Motors and battery of a pool cleaner sit in a plastic box with a flat screwed lid. This is the seal between them; if it leaks, the cleaner is lost.

- The box's flange has a groove 3.8 mm wide and 2.3 mm deep. Its centreline is a rectangle of 108.2 × 152.2 mm with corners of 28.1 mm radius.
- The lid closes down to the flange, held by sixteen screws about 32 mm apart.
- Water stands up to 2 m over it, 20 kPa, for 100 minutes at a time and over many seasons.
- The lid may come off for service, and the seal should then be usable again.
- It is laid in by hand, dry.
- 50,000 a year.

Plastic flanges give a little between screws, so I want a soft seal with a generous squeeze. A round silicone cord of 3 mm stands 0.7 mm out of the 2.3 mm groove, which is 23% of its thickness. Its section of 7.1 mm² fills 81% of the groove's 8.7 mm², so it has room to spread, and the lid can close onto the flange.

Silicone keeps its spring after long squeezing, so it can be laid in again after service. At 20 kPa the water can't push the cord out of place, and it presses the lid on further.

The ring is moulded endless, in the groove's own shape. A glued cord would have a joint to leak, and a plain round ring would have to be coaxed into the corners. The mould parts on the cord's middle plane, so that the flash lies at the sides and misses both sealing lines.

The part in CadQuery (millimetres):

```python
"""Lid gasket."""

import cadquery as cq

BOX_CORNER = (26, 48)  # centre of its corner radii
GASKET_R = 28.1
CORD = 3


def oblong(cx, cy, r):
    """A rectangle with round corners of radius r, centred on (+-cx, +-cy)."""
    x, y = cx + r, cy + r
    return (
        cq.Workplane("XY")
        .moveTo(x, -cy)
        .lineTo(x, cy)
        .tangentArcPoint((cx, y), relative=False)
        .lineTo(-cx, y)
        .tangentArcPoint((-x, cy), relative=False)
        .lineTo(-x, -cy)
        .tangentArcPoint((-cx, -y), relative=False)
        .lineTo(cx, -y)
        .tangentArcPoint((x, -cy), relative=False)
        .close()
    )


path = oblong(*BOX_CORNER, GASKET_R)
gasket = (
    cq.Workplane("XZ", origin=(BOX_CORNER[0] + GASKET_R, -BOX_CORNER[1], 0))
    .circle(CORD / 2)
    .sweep(path)
)

result = gasket
```
